Positions are in mm behind the motor's flange face.

- Carries a servo motor's rotor, brake and encoder, and drives the user's coupling or pulley.
- Output, -30 to 0: 14 k6, keyway 5 N9 x 22, 3 deep, M5 centre thread.
- Seal lip for a 15 mm shaft runs at 12.8.
- Front bearing 15 x 32 x 9 at 17 to 26, fixed both ways; inner ring 20.4 outside.
- Laminated core, bore 18.1, at 42 to 90, with an inward tab 3.9 wide and 1.5 high. A 3 mm end plate, bore 18, lies on each side.
- Rear bearing 12 x 28 x 8 at 125 to 133.
- Brake hub, bore 8, at 143 to 153, with a 2 x 2 x 8 key; encoder hub behind it to 187.5, bored 8 to 182.5, held by an M3 set screw at 179.
- 240 N sideways at -16; 1.9 N m peak; 3,500 rpm.
- 3,000 a year.

Bearings 107.5 mm apart and a load 37.5 mm before the front one give 9,000 N mm at that bearing. The 14.6 mm relief at its shoulder sees 29 MPa, so plain C45 is strong enough. It is turned from bar, the keyways are milled, the seal's track is induction-hardened, and the seats are ground between centres.

Diameters fall both ways from a 21.5 mm collar at 35 to 39, so every part slides on from its own end. The collar stops the front end plate. The core seat is 18.05: the plates shrink on with 0.05 interference and the core keeps a thin bond gap. A 4 mm groove takes the core's tab.

The seal's track is 14.95, so the front bearing passes without scoring it, and it is ground smooth for the lip. A 19 mm shoulder and a circlip groove fix that bearing. Small reliefs at the shoulders let the grinding wheel run out. The 7.98 mm tail has the brake's keyway, and a flat for the set screw.

Plain C45 stays below 25 HRC and the lip needs 45, so it would wear a groove: before grinding, the track is induction-hardened from 7 to 14, to at least 45 HRC and 0.5 deep. A 15 mm lip also needs 15 h11, 14.89 at least, which a 14.8 track would miss by 0.09. At 14.95 h8 the track is never under 14.92, and the bearing, whose bore is 14.99 at least, still passes.

The model, in build123d:

```python
"""Shaft."""

import math
from build123d import *

PITCH = {3: 0.5, 4: 0.7, 5: 0.8, 16: 1.5}
GRIP = 0.02
BEARING_GRIP = 0.005
DRILL_POINT = 118
FRONT_BEARING, FRONT_BEARING_Y = (15, 32, 9, 20.4), 17  # 6002 C3, located
REAR_BEARING, REAR_BEARING_Y = (12, 28, 8, 17.1), 125  # 6001 C3, floating
SHAFT_GROOVE_D = 14.3
SHAFT_GROOVE_W = 1.1
TRACK_D, TRACK_END = 14.95, 14.3  # h8, within the lip's 15 h11, yet under the bearing's seat, so that the ring passes without scoring it; induction-hardened from 7 to 14
STACK_Y, SHEET_T, SHEETS = 42, 0.5, 96  # a sheet more or less holds the stack within 0.25
STACK_L = SHEETS * SHEET_T
GROOVE_W = 4
GROOVE_DEPTH = 1.7
PLATE_T = 3
PLATE_BORE = 18
END_D, END_L, END_LEAD = 14, 30, 0.6
KEYWAY_W = 5 - GRIP
KEYWAY_L = 22
KEYWAY_DEPTH = 3
KEYWAY_Y = -16
CENTRE_D, CENTRE_THREAD, CENTRE_DRILL = 8.1, 12.5, 17
CORE_SEAT_D, COLLAR_D, COLLAR_L = 18.05, 21.5, 4  # the end plates are shrunk on, and the core is bonded on
FRONT_SHOULDER_D, REAR_SHOULDER_D, NECK_D, TAIL_D, TAIL_END = 19, 14.5, 10, 7.98, 182
LEAD, RELIEF_W, RELIEF_DEPTH = 0.4, 1.5, 0.2
TAIL_CENTRE_D = 3
BRAKE_KEY, BRAKE_KEY_L, BRAKE_KEY_DEPTH = 2, 8, 1.2  # DIN 6885
FLAT_L, FLAT_DEPTH = 5, 0.5
REAR_Y = STACK_Y + STACK_L
REAR_L = 50
BRAKE_Y = REAR_Y + REAR_L
BRAKE_FLANGE = 3
BRAKE_HUB_BORE = 8


def tan(degrees):
    return math.tan(math.radians(degrees))


def turned(points):
    """A solid of revolution about z from (radius, z) corners."""
    with BuildPart() as part:
        with BuildSketch(Plane.XZ):
            with BuildLine():
                Polyline(*points, close=True)
            make_face()
        revolve(axis=Axis.Z)
    return part.part


def ring(outer, inner, low, high):
    return turned([(inner / 2, low), (outer / 2, low), (outer / 2, high), (inner / 2, high)])


def point_of(d):
    return d / 2 / tan(DRILL_POINT / 2)


def core_of(d):
    return d - PITCH[d]


COLLAR_END = STACK_Y - PLATE_T
CORE_SEAT_END = REAR_Y + PLATE_T + 1
BRAKE_HUB_Y = BRAKE_Y + BRAKE_FLANGE
BRAKE_KEY_Y = BRAKE_HUB_Y + RELIEF_W + 0.5 + BRAKE_KEY_L / 2
SHAFT_GROOVE_Y = FRONT_BEARING_Y - SHAFT_GROOVE_W


def shaft_outline(stock=0.0):
    """(radius, z) from the drive end to the tail, without grooves; stock lies on the ground seats."""
    end, track, front, core, rear, tail = (d / 2 + stock for d in (END_D, TRACK_D, FRONT_BEARING[0] + BEARING_GRIP, CORE_SEAT_D, REAR_BEARING[0] + BEARING_GRIP, TAIL_D))
    shoulder, collar, behind, neck = FRONT_SHOULDER_D / 2, COLLAR_D / 2, REAR_SHOULDER_D / 2, NECK_D / 2
    seat_end, rear_end = FRONT_BEARING_Y + FRONT_BEARING[2], REAR_BEARING_Y + REAR_BEARING[2] + 1
    return [(END_D / 2 - END_LEAD, -END_L), (end, END_LEAD + stock - END_L), (end, -0.5), (track, 0.5), (track, TRACK_END), (front, TRACK_END + LEAD),
            (front, seat_end), (shoulder, seat_end), (shoulder, COLLAR_END - COLLAR_L - 2), (collar, COLLAR_END - COLLAR_L), (collar, COLLAR_END), (core, COLLAR_END), (core, CORE_SEAT_END),
            (behind, CORE_SEAT_END + 3), (behind, REAR_BEARING_Y), (rear, REAR_BEARING_Y), (rear, rear_end), (neck, rear_end + 3), (neck, BRAKE_HUB_Y),
            (tail, BRAKE_HUB_Y), (tail, TAIL_END - LEAD - stock), (TAIL_D / 2 - LEAD, TAIL_END)]


SHAFT_GROOVES = [(SHAFT_GROOVE_D, SHAFT_GROOVE_Y, SHAFT_GROOVE_W), (FRONT_BEARING[0] - 2 * RELIEF_DEPTH, FRONT_BEARING_Y + FRONT_BEARING[2] - RELIEF_W, RELIEF_W),
                 (PLATE_BORE - 2 * RELIEF_DEPTH, COLLAR_END, SHAFT_GROOVE_W), (REAR_BEARING[0] - 2 * RELIEF_DEPTH, REAR_BEARING_Y, RELIEF_W),
                 (BRAKE_HUB_BORE - 2 * RELIEF_DEPTH, BRAKE_HUB_Y, RELIEF_W)]
SHAFT_KEYWAYS = [(KEYWAY_W, KEYWAY_Y, KEYWAY_L, END_D / 2 - KEYWAY_DEPTH),
                 (GROOVE_W, STACK_Y + STACK_L / 2 + 3.5, STACK_L + 11, PLATE_BORE / 2 - GROOVE_DEPTH),
                 (BRAKE_KEY - GRIP, BRAKE_KEY_Y, BRAKE_KEY_L, BRAKE_HUB_BORE / 2 - BRAKE_KEY_DEPTH)]
FLAT_AT = BRAKE_HUB_BORE / 2 - FLAT_DEPTH

cone = (CENTRE_D - 5) / 2 / tan(30)
with BuildPart() as shaft:
    add(turned([(0, CENTRE_DRILL + point_of(core_of(5)) - END_L), (core_of(5) / 2, CENTRE_DRILL - END_L), (core_of(5) / 2, CENTRE_THREAD - END_L),
                (2.5, CENTRE_THREAD - END_L), (2.5, cone - END_L), (CENTRE_D / 2, -END_L), *shaft_outline(),
                (TAIL_CENTRE_D / 2, TAIL_END), (0, TAIL_END - TAIL_CENTRE_D / 2 / tan(30))]))
    for d, start, width in SHAFT_GROOVES:
        add(ring(2 * COLLAR_D, d, start, start + width), mode=Mode.SUBTRACT)
    for width, middle, length, floor in SHAFT_KEYWAYS:
        with BuildSketch(Plane.ZX.offset(floor)):
            with Locations((middle, 0)):
                SlotOverall(length, width)
        extrude(amount=END_D, mode=Mode.SUBTRACT)
    with Locations((0, FLAT_AT, TAIL_END)):
        Box(TAIL_D, TAIL_D, FLAT_L, align=(Align.CENTER, Align.MIN, Align.MAX), mode=Mode.SUBTRACT)

result = shaft.part
```
